- Covers the joint between a towel shelf's arm and its wall support, and steadies the mouth of the arm's socket.
- Datum: wall plane and arm axis.
- Arm: 16 mm in diameter, end face 9 mm from the wall. Its socket opening is 14.4 wide × 13.5 high, with walls down to 0.8 mm. The rose is glued to it with retaining compound after both are plated.
- Support: disc 50 mm in diameter, 6 thick; boss 20 mm in diameter, face at 7 mm. A 13.4 mm spigot rises from the boss with a 1.5 mm fillet. The support may sit 0.5 mm to either side.
- Two screw heads, 8 mm in diameter with rounded edges, are 17.5 mm above and below the axis. Their tops are at 8.8 mm and they may be 1.5 mm off.
- A locking screw enters the arm from below at 31 mm; keep behind 25 mm.
- The spigot presses down on the mouth with about 330 N.
- Steam, cleaners, chrome look; 40,000 a year.

At 40,000 a year a thin cover with an inner hub is a job for zinc die casting. It is used as cast, then buffed and plated with copper, nickel and chrome.

The outside is 55 mm across, with a short rim and a shallow cone up to 14 mm from the wall. The 1.2 mm wall leaves about 1.3 mm round the disc, or 0.8 mm when the support is off centre, and about 0.4 mm over a displaced screw head.

A 21 mm hub with a 16.15 mm bore surrounds the first 5 mm of the arm and backs up its thin mouth. A lip seats on the arm's end; its 14.8 mm opening leaves the socket clear. The lip flares to 17.6 mm at the back, which guides the spigot in and clears its fillet.

The hub's face meets the boss at 7 mm, while the rim stops 0.5 mm short of the tile. The hub therefore sets the position, not an uneven wall. The rim, neck, hub and bore have 1 to 4° of draft.

CAD program (FreeCAD, mm):

```python
"""Rose. Thin die-cast cover with a short rim and a shallow cone that blends into the arm."""

from math import radians, sin, tan

import FreeCAD as App
import Part
from FreeCAD import Vector

FRAME_D = 16
ROSE_D = 55
ROSE_BACK_AT = 0.5  # clear of the tile
ROSE_RIM_AT = 9.5
ROSE_CONE_AT = 12.5
ROSE_NECK_AT = 14
ROSE_NECK_D = 17.6  # the blend ends in a wall that will fill
ROSE_EDGE_R = 0.8
ROSE_BLEND_R = 1.5
ROSE_WALL = 1.2
ROSE_BORE = FRAME_D + 0.15  # room for plating and adhesive
HUB_D, LIP_D, LEAD_IN_D = 21, 14.8, 17.6
SHOULDER_AT = 7  # the hub bears on the support's boss
ARM_AT = 9
DRAFT, RIM_DRAFT, FINE_DRAFT = 3, 2, 1
CAST_R = 0.4


def slope(height, angle=DRAFT):
    """How far a drafted wall leans over this height."""
    return height * tan(radians(angle))


def rounding(before, point, after, radius):
    """Start, middle and end of the arc that rounds the corner at this point."""
    back = (before - point).normalize()
    ahead = (after - point).normalize()
    half = back.getAngle(ahead) / 2
    reach = radius / tan(half)
    inward = (back + ahead).normalize()
    return point + back * reach, point + inward * (radius / sin(half) - radius), point + ahead * reach


edge = (ROSE_D / 2 - slope(ROSE_RIM_AT, FINE_DRAFT), ROSE_RIM_AT)
root = (ROSE_NECK_D / 2 + slope(ROSE_NECK_AT - ROSE_CONE_AT), ROSE_CONE_AT)
rise, hollow = (root[1] - edge[1]) / (edge[0] - root[0]), ROSE_D / 2 - ROSE_WALL
inside = [(r, ROSE_RIM_AT - ROSE_WALL + rise * (edge[0] - r))
          for r in (HUB_D / 2 + slope(ROSE_CONE_AT - SHOULDER_AT), hollow - slope(ROSE_RIM_AT, RIM_DRAFT))]
outline = [
    (hollow, ROSE_BACK_AT), (ROSE_D / 2, ROSE_BACK_AT), edge, root, (ROSE_NECK_D / 2, ROSE_NECK_AT),
    (ROSE_BORE / 2 + slope(ROSE_NECK_AT - ARM_AT, FINE_DRAFT), ROSE_NECK_AT), (ROSE_BORE / 2, ARM_AT),
    (LIP_D / 2, ARM_AT), (LIP_D / 2, SHOULDER_AT + (LEAD_IN_D - LIP_D) / 2), (LEAD_IN_D / 2, SHOULDER_AT),
    (HUB_D / 2, SHOULDER_AT), *inside,
]
radii = {edge: ROSE_EDGE_R, root: ROSE_BLEND_R, inside[0]: CAST_R, inside[1]: CAST_R}

points = [Vector(r, 0, z) for r, z in outline]
section = []
last = points[0]
for i in range(1, len(points)):
    if outline[i] in radii:
        start, middle, end = rounding(points[i - 1], points[i], points[(i + 1) % len(points)], radii[outline[i]])
        section.append(Part.LineSegment(last, start).toShape())
        section.append(Part.Arc(start, middle, end).toShape())
        last = end
    else:
        section.append(Part.LineSegment(last, points[i]).toShape())
        last = points[i]
section.append(Part.LineSegment(last, points[0]).toShape())

rose = Part.Face(Part.Wire(section)).revolve(Vector(0, 0, 0), Vector(0, 0, 1), 360)

result = rose
Part.show(result)
```
